On a cargo drone, a lift-rotor boom hangs where the inner wing meets the removable outer wing. This piece joins them on the left side.

Datum: the wing section's leading edge at its parting plane, on the inner wing's end face; x outboard, y aft, z up.

- Wing section: chord 350, 35 above and 19 below the plane.
- Spar tubes: 38.1 at y 109, z 9; 25.4 at y 250, z 5.
- Outer wing face: x 30 at z 0, leaning 9° inward toward the top.
- Two boom saddles with flat tops at z −34, centred at y 70 and 250. Each has two M6 screws, 24 apart lengthwise, at x 15.
- Boom forces in a hard landing: 1.8 kN up at the front saddle, 1.1 kN down at the rear.
- Vertical 6 mm spar pin at x 15, y 109.
- 8 mm wing pin, running outboard from its inner end at x 16, y 40, z 3, swept 14° forward and rising 9°.
- Three connectors in 22 mm bushes rise from below at x 15, y 149, 176 and 203.
- Salt spray. 30 a year.

Threads, a pressed pin and two spar seats must hold their positions to each other, so this is one block of 6061-T6, milled from plate in two set-ups and then drilled in a jig.

The outline is the wing section with a flat foot added below, at z −34, for the saddles. The inner face is square and the outer face is cut at 9° to meet the wing, so the block is 30 mm thick at the parting plane.

The spar seats are 0.1 to 0.15 mm over the tubes, for epoxy. The pin hole is reamed 0.02 mm under 6 mm for a press fit. Each saddle screw reaches 10 mm into 13 mm of M6 thread. The rear two hold the pull of 1.1 kN: about 27 MPa.

Three windows remove metal round the seats. Their 6 mm corners suit a 12 mm cutter. The 22 mm connector bores open into the middle window and leave 4 mm of wall at the inner face.

The part in FreeCAD (millimetres):

```python
"""Left pylon. The origin lies 15 outboard of the brief's datum and 26 ahead of it, at the same height."""

import math
import FreeCAD as App
import Part
from FreeCAD import Vector

SKIN = 1.0
SEAM = 0.09  # half the glue line between an upper and a lower skin
PRESS = 0.02  # a pin's hole is reamed so much under
FAR = 3000
BUTTOCKS = [  # body sections: x, leading edge, and so on; only the last one's leading edge is used here
    (0, -775, 630, 40, 235, 105, 4.0, 9.0, 3.0),
    (72, -743, 628, 44, 226, 104, 3.9, 7.0, 3.0),
    (118, -670, 624, 52, 207, 102, 3.7, 4.8, 2.9),
    (156, -560, 616, 64, 180, 98, 3.4, 3.5, 2.8),
    (184, -432, 608, 80, 153, 92, 3.1, 2.9, 2.7),
    (205, -302, 601, 100, 130, 85, 2.8, 2.6, 2.5),
    (224, -175, 594, 124, 110, 76, 2.5, 2.4, 2.4),
    (250, -58, 584, 152, 89, 63, 2.3, 2.2, 2.2),
    (305, 34, 560, 184, 66, 44, 2.1, 2.1, 2.1),
    (405, 73, 517, 205, 49, 30, 2.0, 2.0, 2.0),
    (520, 74, 467, 197, 41, 23, 2.0, 2.0, 2.0),
    (638, 54, 419, 171, 37, 20, 2.0, 2.0, 2.0),
    (753, 26, 376, 141, 35, 19, 2.0, 2.0, 2.0),
]
BODY_HALF = 750
SPAR_Y = 135
SPAR_Z = 9
REAR_SPAR_Y = 276
REAR_SPAR_Z = 5
SPAR_PIN = 6
SPAR_SEATS = [(SPAR_Y, SPAR_Z, 38.25), (REAR_SPAR_Y, REAR_SPAR_Z, 25.5)]
KINK_X = 797
INCIDENCE_PIN = (-75, -1)  # ahead of the spar's axis and just below it
PIN_SEAT = 8.1
PIN_FROM = -14
ROOT_X = 780
DIHEDRAL = 9
SPAR_SWEEP = 14
WING_ROOT = (0, 350, 35, 19)  # leading edge, chord, height, depth
CREST = 0.33
BOOM_X = 765
SADDLES_Y = (96, 276)
SADDLE_BOLTS = [(0, -12), (0, 12)]
PYLON_Z, PYLON_FOOT = -34, (70, 302)
PYLON_WINDOWS = [  # corners in y and z
    [(76, -13), (110, -13), (110, 29), (76, 24)],
    [(160, -27), (257, -27), (257, 20), (160, 31)],
    [(294, -24), (310, -24), (346, 2), (294, 14)],
]
LOOM_WINDOW = (209, 6, 92, 28)  # y, z, length, height
BOOM_PLUGS_Y = (175, 202, 229)
FLOAT_BUSH = (22, 10)
OUTBOARD = Vector(1, 0, 0)
DIHEDRAL_TURN = App.Rotation(Vector(0, 1, 0), -DIHEDRAL)
WING = App.Placement(Vector(ROOT_X - BOOM_X, BUTTOCKS[-1][1], 0), DIHEDRAL_TURN)
SPAR = App.Placement(
    Vector(KINK_X - BOOM_X, SPAR_Y, SPAR_Z),
    DIHEDRAL_TURN * App.Rotation(Vector(0, 0, 1), -SPAR_SWEEP),
)


def disc(d, z0, z1, at):
    """A round hole from z0 to z1, at each place."""
    return [Part.makeCylinder(d / 2, z1 - z0, Vector(x, y, z0)) for x, y in at]


SECTION_POINTS = 30
SECTION_TURN = 0.85 * math.pi  # crowds a section's points toward its leading edge
PYLON_FACE = BODY_HALF - BOOM_X
PYLON_TAPS, PYLON_TAP_DEPTH = [(x, y + dy) for y in SADDLES_Y for x, dy in SADDLE_BOLTS], 13


def on_face(y, z):
    return Vector(PYLON_FACE, y, z)


def on_wing(v, side):
    """A point of the upper (side 1) or lower (-1) surface; v runs from 0 at the leading edge to 1 at the trailing edge."""
    le, chord, top, belly = WING_ROOT
    share = (1 - math.cos(SECTION_TURN * v)) / (1 - math.cos(SECTION_TURN))
    y = chord * share
    crest = CREST * chord
    size = top if side > 0 else belly
    if y < crest:
        rise = math.sqrt(max(1 - ((crest - y) / crest) ** 2, 0))
    else:
        run = (y - crest) / (chord - crest)
        rise = 1 - run ** 2 * (3 - run) / 2
    return on_face(BUTTOCKS[-1][1] + le + y, side * (SEAM + size * rise + SKIN * share))


def section_curve(side):
    """Half a section: the upper one runs aft, the lower one forward."""
    points = [on_wing(k / SECTION_POINTS, side) for k in range(SECTION_POINTS + 1)]
    points[0].z = 0
    points[-1].y -= SKIN / 2
    curve = Part.BSplineCurve()
    curve.interpolate(Points=points[::side], Parameters=[float(k) for k in range(SECTION_POINTS + 1)])
    return curve


def corner_fillet(curve, start, end, outer, inner, radius):
    """The fillet between a curve and the line from start to end, sought between two parameters of the curve.

    Gives the curve's parameter at the fillet, the arc, and its end on the line.
    """
    edge = curve.toShape()
    line_normal = OUTBOARD.cross(end - start).normalize()
    for _ in range(60):
        t = (outer + inner) / 2
        curve_normal = OUTBOARD.cross(edge.tangentAt(t)).normalize()
        centre = edge.valueAt(t) + curve_normal * radius
        if (centre - start).dot(line_normal) > radius:
            outer = t
        else:
            inner = t
    middle = (curve_normal + line_normal).normalize()
    on_line = centre - line_normal * radius
    arc = Part.Arc(centre - curve_normal * radius, centre - middle * radius, on_line)
    return t, arc.toShape(), on_line


def pylon_outline():
    upper, lower = section_curve(1), section_curve(-1)
    front_top, front_foot = on_face(PYLON_FOOT[0] - 22, -5), on_face(PYLON_FOOT[0], PYLON_Z)
    rear_foot, rear_top = on_face(PYLON_FOOT[1], PYLON_Z), on_face(PYLON_FOOT[1] + 50, 0)
    half = SECTION_POINTS / 2
    rear_t, rear_arc, rear_end = corner_fillet(lower, rear_top, rear_foot, 0, half, 10)
    front_t, front_arc, front_end = corner_fillet(lower, front_foot, front_top, SECTION_POINTS, half, 10)
    return Part.Face(Part.Wire([
        upper.toShape(),
        Part.LineSegment(upper.EndPoint, lower.StartPoint).toShape(),
        lower.toShape(0, rear_t),
        rear_arc,
        Part.LineSegment(rear_end, rear_foot).toShape(),
        Part.LineSegment(rear_foot, front_foot).toShape(),
        Part.LineSegment(front_foot, front_end).toShape(),
        front_arc,
        lower.toShape(front_t, SECTION_POINTS),
    ]))


def make_left_pylon():
    """Closes the inner wing, ties both spars, and carries the saddles and the outer wing."""
    pylon = pylon_outline().extrude(OUTBOARD * 40)
    cuts = [Part.makeCylinder(d / 2, 40, on_face(y, z), OUTBOARD) for y, z, d in SPAR_SEATS]
    for points in PYLON_WINDOWS:
        corners = [on_face(y, z) for y, z in points]
        window = Part.Face(Part.makePolygon(corners + corners[:1])).extrude(OUTBOARD * 40)
        cuts.append(window.makeFillet(6, [e for e in window.Edges if e.BoundBox.XLength > 39]))
    cuts.append(Part.makeBox(50, 2 * FAR, 200, Vector(0, -FAR, -100)).transformed(WING.toMatrix()))
    cuts += disc(FLOAT_BUSH[0], PYLON_Z, LOOM_WINDOW[1], [(0, y) for y in BOOM_PLUGS_Y])
    cuts += disc(SPAR_PIN - PRESS, PYLON_Z, 50, [(0, SPAR_Y)])
    cuts += disc(6, PYLON_Z, PYLON_Z + PYLON_TAP_DEPTH, PYLON_TAPS)
    cuts += disc(5, PYLON_Z, PYLON_Z + PYLON_TAP_DEPTH + 3, PYLON_TAPS)
    pin = Part.makeCylinder(PIN_SEAT / 2, 32, Vector(PIN_FROM - 2, *INCIDENCE_PIN), OUTBOARD)
    cuts.append(pin.transformed(SPAR.toMatrix()))
    for tool in cuts:
        pylon = pylon.cut(tool)
    return pylon


result = make_left_pylon()
Part.show(result)
```
